- First turning link of a robot wrist; it encloses a right-angle bevel drive.
- Datum: where roll axis (x) and bend axis (y) cross.
- Rear: reducer output at x = -94, recess 40 x 2 mm, twelve M4 threads on 57. Its 35 mm hollow shaft turns at input speed and stands out to x = -93.
- Hard seal ring, 65 mm bore ground 0.065 mm under, shrunk on from x = -93 to -68.
- Pinion bearings: 32 mm outside, bonded, from x = -49 back 30 mm, then a 0.5 mm shim.
- Bevel gears: 58 mm across; the pinion enters from the front.
- Side: reducer seated at y = 51, body 74 mm, reaching 19 mm in, twelve M3 on 84.
- Grease covers: x = 52, spigot 67, six M4 on 77; y = -48, spigot 36, six M4 on 48.
- The next link sweeps beyond y = 60.
- Zero gauge: 4 mm pin holes on the -z side, in line at each joint's zero with those in the fixed nose behind (x = -102, z = -63) and in the next link (y = 72, z = -40).
- 98 N m torque, 100 N m bending.
- Powder outside. 300 a year.

The shape is two crossing drums, 88 mm across along x and 100 mm along y. I cast it in A356 with a core and part the mould through both axes, so all four openings lie in the parting. Each is then milled from its own side.

The neck is the crowded place. It carries the seal ring outside and the pinion's bearings inside, and the M4 screws run between them for 45 mm from the chamber floor. Their holes leave 1.75 mm under the ring. Stress from the load is low: 100 N m on a 65 mm neck with a 32 mm bore is 4 MPa. The ring counts for more: a 64.935 mm bore on a 65.03 mm seat is 0.095 mm of interference, which presses with 22 MPa and puts 58 MPa of compression round the neck's bore, and about 100 MPa beside the screw holes. So the casting is heat-treated to T6, which yields at about 165 MPa.

The ring sits on 65.03 mm and squeezes the neck, so I bore the bearing seat to 32.04 mm. Half of that extra is for the squeeze, half for the bonding compound.

The 67 mm front bore lets the pinion in and leaves a 10.5 mm wall, thick enough for the cover's threads. It is tumbled and painted.

CAD program (build123d, mm):

```python
"""Roll housing."""

import math
from collections import namedtuple
from functools import cache
from build123d import *

WRIST_X = 970
DRAFT = math.tan(math.radians(1.3))
PLAY = 0.04  # taken off a shaft or spigot that slides into its seat
PRESS = 0.03  # added to a shaft under a wheel or wear ring
BOND = 0.02  # added to a seat whose ring is set in retaining compound
EDGE_BREAK = 0.4  # on the edges of the milled faces that rims names; here it names none
PITCH = {3: 0.5, 4: 0.7, 5: 0.8, 6: 1, 8: 1.25, 10: 1.5, 12: 1.75, 16: 2}
TAP_DRILL = {3: 2.5, 4: 3.3, 5: 4.2, 6: 5, 8: 6.8, 10: 8.5, 12: 10.2, 16: 14}
CLEARANCE = {3: 3.4, 4: 4.5, 5: 5.5, 6: 6.6, 8: 9, 10: 11, 12: 13.5, 16: 17.5}
Screws = namedtuple("Screws", "face points m length grip button", defaults=(False,))
Seat = namedtuple("Seat", "name floor d depth lead spigot", defaults=(0, 0))
Land = namedtuple("Land", "name floor depth outline fit", defaults=(None, False))
Holes = namedtuple("Holes", "name kind face points d depth fine", defaults=(0,))


def facing_x(x, way=1, y=0, z=0):
    return Plane((x, y, z), (0, way, 0), (way, 0, 0))


def facing_y(y, way=1, x=0, z=0):
    return Plane((x, y, z), (-way, 0, 0), (0, way, 0))


def facing_z(z, way=1, x=0, y=0):
    return Plane((x, y, z), (1, 0, 0), (0, 0, way))


def flipped(plane):
    return Plane(plane.origin, plane.x_dir, -plane.z_dir)


def polar(radius, angle):
    return radius * math.cos(math.radians(angle)), radius * math.sin(math.radians(angle))


def ring(d, count, start=0):
    return [polar(d / 2, start + k * 360 / count) for k in range(count)]


def rounded(points, plane=Plane.XY):
    """A polygon; a third number on a point is the radius of that corner."""
    with BuildSketch(plane) as sketch:
        Polygon(*[p[:2] for p in points], align=None)
        for x, y, radius in (p for p in points if len(p) == 3):
            fillet(sketch.vertices().sort_by_distance((x, y, 0))[0], radius)
    return sketch.sketch


def oblong(w, h, radius, plane=Plane.XY):
    with BuildSketch(plane) as sketch:
        RectangleRounded(w, h, radius)
    return sketch.sketch


def spun(points, axis=Plane.XY):
    """A body of revolution through (radius, height) points."""
    with BuildPart() as body:
        revolve(rounded(points, Plane(axis.origin, axis.x_dir, -axis.y_dir)).faces(), Axis(axis.origin, axis.z_dir))
    return body.part


def drum(axis, radius, low, high, edge=0):
    corner = (edge,) if edge else ()
    return spun([(0, low), (radius, low, *corner), (radius, high, *corner), (0, high)], axis)


def prism(sketch, way):
    with BuildPart() as body:
        extrude(sketch, Vector(way).length, Vector(way).normalized())
    return body.part


def tapped(name, screws):
    return Holes(name, "tap", screws.face, screws.points, screws.m, math.ceil(screws.length - screws.grip + 2 * PITCH[screws.m]))


def drilled_back(name, screws, lowest=0, beyond=0):
    """Clearance holes, drilled from the joint face toward the heads' seat."""
    return Holes(name, "drill", flipped(screws.face.offset(lowest)), [(x, -y) for x, y in screws.points], CLEARANCE[screws.m], screws.grip - lowest + beyond)


def lead_of(holes):
    return holes.fine or PITCH[holes.d]


def drill_size(holes):
    if holes.kind == "tap":
        return holes.d - holes.fine if holes.fine else TAP_DRILL[holes.d]
    return round(holes.d - 0.2, 1) if holes.kind in ("ream", "gauge") else holes.d


def drill_depth(holes):
    return holes.depth + (2.5 * lead_of(holes) if holes.kind == "tap" else 1.5 if holes.kind == "ream" else 0)


def cutters(cuts):
    """The solids that a list of seats, lands and holes takes away."""
    solids = []
    for cut in cuts:
        if isinstance(cut, Land):
            solids.append(prism(cut.floor * (cut.outline or oblong(2000, 2000, 1)), cut.floor.z_dir * cut.depth))
        elif isinstance(cut, Seat):
            r, s, h, c = cut.d / 2, cut.spigot / 2, cut.depth, cut.lead
            top = [(r, h), (s, h)] if not c else [(r, h), (s - c, h), (s, h - c)] if s else [(r, h - c), (r + c, h), (0, h)]
            solids.append(spun([(s, 0), (r, 0), *top], cut.floor))
        else:
            r, core, deep = cut.d / 2, drill_size(cut) / 2, drill_depth(cut)
            step = [(core, -cut.depth), (core, -deep)] if deep > cut.depth else []
            tip = core * math.tan(math.radians({"spot": 0, "gauge": 31}.get(cut.kind, 20)))
            hole = spun([(0, 1), (r, 1), (r, -cut.depth), *step, (0, -deep - tip)])
            solids += [cut.face.location * Pos(*p) * hole for p in cut.points]
    return solids


def cored(skin, room):
    with BuildPart() as casting:
        add(skin)
        add(room, mode=Mode.SUBTRACT)
    return casting.part


def rim_edges(piece, floor, probe=0.2):
    """The open outer edges of the milled face in a plane, clockwise; an arc stops short of the metal that it runs into."""
    up, rim = floor.z_dir, []
    face = max((f for f in piece.faces().filter_by(floor) if floor.contains(f.center(), 1e-3)), key=lambda f: f.area)
    left = lambda edge, t: edge @ t + (edge % t) * (2 * t - 1) + up.cross(edge % t) * probe
    free_from = lambda edge, end: next(t for t in (abs(end - k / 2 / edge.length) for k in range(int(edge.length))) if not piece.is_inside(left(edge, t) - up))
    edges = face.outer_wire().order_edges()
    for edge in [e.reversed() for e in edges[::-1]] if face.is_inside(left(edges[0], 0.5)) else edges:
        if edge.length > 6 and not piece.is_inside(edge @ 0.5 + up * probe, 0.05):
            is_arc = probe < (edge @ 1 - edge @ 0).length < edge.length - 0.01
            rim.append(Edge.make_three_point_arc(edge @ free_from(edge, 0), edge @ 0.5, edge @ free_from(edge, 1)) if is_arc else edge)
    return rim


def rim_wedge(edge, up, over=0.2):
    """What a chamfer mill takes off an edge."""
    section = Face(Wire.make_polygon([edge @ 0 + up.cross(edge % 0) * u + up * v for u, v in ((-EDGE_BREAK - over, over), (over, over), (over, -EDGE_BREAK - over))]))
    return Solid.sweep(section, edge) if edge.geom_type == GeomType.CIRCLE else Solid.extrude(section, edge @ 1 - edge @ 0)


CASE_SCREWS = 12
Wave = namedtuple("Wave", "name flange thick pcd m body depth body_top input_end input input_pcd shaft shaft_top bore output rise out_pcd out_n out_m out_depth recess grams pin", defaults=(0,))
ROLL_GEARBOX = Wave("strain wave reducer, hollow unit 25, 50 to 1, 39 N m, bore 29, pin hole in the flange", 115, 9, 102, 4, 90, 27.5, 20, 33.5, 42, 35.5, 35, 22, 29, 76, 21, 57, 12, 4, 6, 40, 2050, 4)
BEND_GEARBOX = Wave("strain wave reducer, flat hollow unit 20, 50 to 1, 25 N m, bore 21", 95, 7, 84, 3, 74, 12, 7, 19, 34, 27.5, 26, 11, 21, 62, 15, 46, 8, 4, 10, 34, 950)
PILOT_DEPTH = 2  # of the recess in a strain wave output


def output_screws(unit, face, length, grip):
    return Screws(face, ring(unit.out_pcd, unit.out_n), unit.out_m, length, grip)


def wave_screws(unit, seat, length, grip):
    return Screws(seat, ring(unit.pcd, CASE_SCREWS, 15), unit.m, length, grip)


ROLL_SEAL = (72, 90, 10)
ROLL_TRACK = (65, ROLL_SEAL[0], 25)
BEARINGS = {688: (8, 16, 5), 6700: (10, 15, 4), 6800: (10, 19, 5), 6804: (20, 32, 7), 6805: (25, 37, 7), 6903: (17, 30, 7)}


def zero_hole(face, d=6):
    """One lies on each side of every joint; a two-pin gauge enters both only at that axis's zero"""
    return Holes("zero gauge", "gauge", face, [(0, 0)], d, d)


def drafted(body, axis, low, high):
    """Cuts both ends of a body that lies in the parting, with draft along the axis plane's x."""
    with BuildPart() as cut:
        add(body)
        for end, inward in ((low, 1), (high, -1)):
            for side in (1, -1):
                split(bisect_by=Plane(axis.offset(end).origin, axis.y_dir, axis.z_dir * inward - axis.x_dir * side * DRAFT))
    return cut.part


TIP_X = 855
NECK_X = TIP_X + ROLL_GEARBOX.rise - WRIST_X  # the roll reducer's output face, from the bend axis
BRANCH_R, BRANCH_FROM, BRANCH_TO, BARREL_R, BARREL_BACK = 44, -68, 52, 50, -48
ROLL_FLOOR, ROLL_BORE, PORT_D = -49, 67, 36
NECK_CLOSURE = 0.02  # added to the bearing seat in the neck, which the wear ring squeezes
BEND_SEAT = facing_y(51)
PINION_SPAN, SHIM = 30, 0.5  # over the bevel pinion's two bearings; a shim as drawn, which is picked from 0.3 to 0.8
ALONG_X, ALONG_Y = Plane((0, 0, 0), (0, 0, 1), (1, 0, 0)), Plane((0, 0, 0), (0, 0, 1), (0, 1, 0))
ROLL_OUT_SCREWS = output_screws(ROLL_GEARBOX, facing_x(NECK_X), 50, ROLL_FLOOR - NECK_X)
BEND_RING_SCREWS = wave_screws(BEND_GEARBOX, BEND_SEAT, 16, 9.5)
FRONT_COVER_SCREWS = Screws(facing_x(BRANCH_TO), ring(77, 6), 4, 12, 4, True)
PORT_COVER_SCREWS = Screws(facing_y(BARREL_BACK, -1), ring(48, 6), 4, 10, 4, True)


@cache
def roll_housing_skin():
    neck, end = ROLL_TRACK[0] / 2 + 2, NECK_X - PILOT_DEPTH - 2
    with BuildPart() as skin:
        add(drafted(spun([(0, end - 3), (neck, end - 3), (neck, BRANCH_FROM - 3), (BRANCH_R, BRANCH_FROM - 2, 4), (BRANCH_R, 60), (0, 60)], ALONG_X), ALONG_X, end - 1, BRANCH_TO + 3))
        add(drafted(spun([(0, BARREL_BACK - 4), (29, BARREL_BACK - 4), (BARREL_R, -32, 14), (BARREL_R, 60), (0, 60)], ALONG_Y), ALONG_Y, BARREL_BACK - 3, BEND_SEAT.origin.Y + 3))
    return skin.part


@cache
def roll_housing_room():
    with BuildPart() as room:
        add(drum(facing_x(0), ROLL_BORE / 2 - 2, ROLL_FLOOR + 2, BRANCH_TO + 35, 3))
        add(spun([(0, -80), (PORT_D / 2 - 2, -80), (PORT_D / 2 - 2, -34), (26, -34), (39, -22, 5), (39, 30), (35, 35), (35, 85), (0, 85)], facing_y(0)))
    return room.part


ROLL_HOUSING_CUTS = [
    Land("front", FRONT_COVER_SCREWS.face, 4),
    Seat("gear chamber", facing_x(ROLL_FLOOR), ROLL_BORE, BRANCH_TO - ROLL_FLOOR, 0.5),
    Seat("bearing seat", facing_x(ROLL_FLOOR - PINION_SPAN - SHIM), BEARINGS[6804][1] + BOND + NECK_CLOSURE, PINION_SPAN + SHIM, 0.5),
    Land("neck", facing_x(NECK_X - PILOT_DEPTH + 0.2, -1), 4),
    Seat("pilot", facing_x(NECK_X, -1), 90, PILOT_DEPTH - 0.2, 0.5, ROLL_GEARBOX.recess - PLAY),
    Seat("wear ring seat", facing_x(BRANCH_FROM, -1), 112, BRANCH_FROM - NECK_X, 0.5, ROLL_TRACK[0] + PRESS),
    Seat("shaft way", facing_x(ROLL_FLOOR - PINION_SPAN, -1), 28, ROLL_FLOOR - PINION_SPAN - NECK_X + PILOT_DEPTH),
    Seat("room for the hollow shaft", facing_x(NECK_X + 2, -1), ROLL_GEARBOX.shaft + 1, PILOT_DEPTH + 2),
    Land("bend reducer seat", BEND_SEAT, 4), Seat("bend reducer bore", BEND_SEAT.offset(-19), BEND_GEARBOX.body, 19, 0.5),
    Land("port", PORT_COVER_SCREWS.face, 4), Seat("port bore", PORT_COVER_SCREWS.face.offset(-16), PORT_D, 16, 0.5),
    drilled_back("roll reducer", ROLL_OUT_SCREWS, beyond=1), tapped("bend reducer", BEND_RING_SCREWS), tapped("front cover", FRONT_COVER_SCREWS), tapped("port cover", PORT_COVER_SCREWS),
    zero_hole(facing_z(-BRANCH_R, -1, BRANCH_FROM + 10), 4), zero_hole(facing_z(-BARREL_R, -1, 0, BEND_SEAT.origin.Y - 7), 4),
]
blank = cored(roll_housing_skin(), roll_housing_room())
cuts = ROLL_HOUSING_CUTS
rims = ()

with BuildPart() as piece:
    add(blank)
    add(cutters(cuts), mode=Mode.SUBTRACT)
    for cut in cuts:
        if cut.name in rims:
            add([rim_wedge(edge, cut.floor.z_dir) for edge in rim_edges(piece.solid(), cut.floor)], mode=Mode.SUBTRACT)

result = piece.part
```
